Design the fixed half of a small hinge on a seabed guard cage. The hinge axis is the datum. A stainless bar, 22 mm in diameter, runs parallel to it with its centre 18 mm inward and 27 mm above; the part is fixed to that bar for good. A plastic gate turns 180° outward on an M6 bolt along the axis. Its two ears stand 6 mm apart, one on each side of this part, and springs squeeze them together with 400 N so that friction holds the gate wherever it is left. The gate is 14 mm thick, centred on the axis, and the slot between its ears ends in a half-round 26 mm from the axis. Fully open, the gate rests on the bar. An ROV's arm may pull the gate with 450 N square to the axis. Thirty a year, in seawater.

The gap between the ears sets the thickness, so this is a flat lug laser-cut from 6 mm 316 plate. Its two plain faces are the friction surfaces, and it is tumbled so that no burr scores the plastic.

The bar's centre is √(18² + 27²) = 32.4 from the hinge. The lug's far end is cut to a hollow of 11.05 radius that sits on the bar and locates it for welding. The hinge end is a 9 mm radius round a 6.2 hole, which leaves 5.9 of metal. The hole is drilled, for a truer fit on the bolt than a laser cut gives.

The body is 15 wide: 9 from the centre line on its lower, inner side, but only 6 on its upper, outer side. With 9 there too, its corner at the bar would reach 26.7 along the open gate, where the slot has its full width only to 23, and would stop the gate about 5° short of 180°. With 6, the lug reaches 21.3 within the gate's thickness, so the gate comes to rest on the bar.

A 450 N pull across the lug, 21 from the weld, gives 450 × 21 / 225 = 42 MPa. The weld fills 4 of the 6 mm, and there it is 450 × 21 / 150 = 63 MPa. It is much weaker against a push along the hinge axis.

The edges of the lug's hollow are bevelled by 2, so that the weld can be dressed flush where the ears pass. It is dressed flush with the lug's upper edge too, where the gate's slot ends. The lug must be welded on with its narrow side up and outward; the other way round, it would stop the gate.

The part in OpenSCAD (millimetres):

```openscad
// Gate lug. The hinge axis is z; x runs from it to the bar's centre, which on the cage is 27 up and 18 inward. The upper, outer side is -y.

$fn = 96;
eps = 0.01;

BAND_R = 500;
BUMPER_D = 22;
BUMPER_Z = 299;
BUMPER_R = BAND_R - BUMPER_D / 2;
WELD_GAP = 0.05;
GATE_Z = 272;
GATE_T = 14;
GATE_LUG_T = 6;
GATE_LUG_R = 9;
GATE_LUG_FOOT = 9;
GATE_HOLE = 6.2;
GATE_LUG_TOP = 6;  // the upper side is narrower, to stay inside the open gate's slot
GATE_LUG_BEVEL = 2;  // filled by the weld, which is dressed flush
GATE_R = BAND_R + GATE_T / 2;
GATE_LUG_REACH = norm([GATE_R - BUMPER_R, BUMPER_Z - GATE_Z]);

module profile() {
    circle(GATE_LUG_R);
    translate([0, -GATE_LUG_TOP])
        square([GATE_LUG_REACH - GATE_LUG_FOOT / 2, GATE_LUG_TOP + GATE_LUG_FOOT]);
}

// the hollow for the bar, with its two edges bevelled
module hollow() {
    r = BUMPER_D / 2 + WELD_GAP;
    rotate_extrude()
        polygon([
            [0, -eps],
            [r + GATE_LUG_BEVEL + eps, -eps],
            [r, GATE_LUG_BEVEL],
            [r, GATE_LUG_T - GATE_LUG_BEVEL],
            [r + GATE_LUG_BEVEL + eps, GATE_LUG_T + eps],
            [0, GATE_LUG_T + eps]
        ]);
}

module lug() {
    difference() {
        linear_extrude(GATE_LUG_T) profile();
        translate([GATE_LUG_REACH, 0, 0]) hollow();
        translate([0, 0, -eps]) cylinder(d = GATE_HOLE, h = GATE_LUG_T + 2 * eps);
    }
}

lug();
```
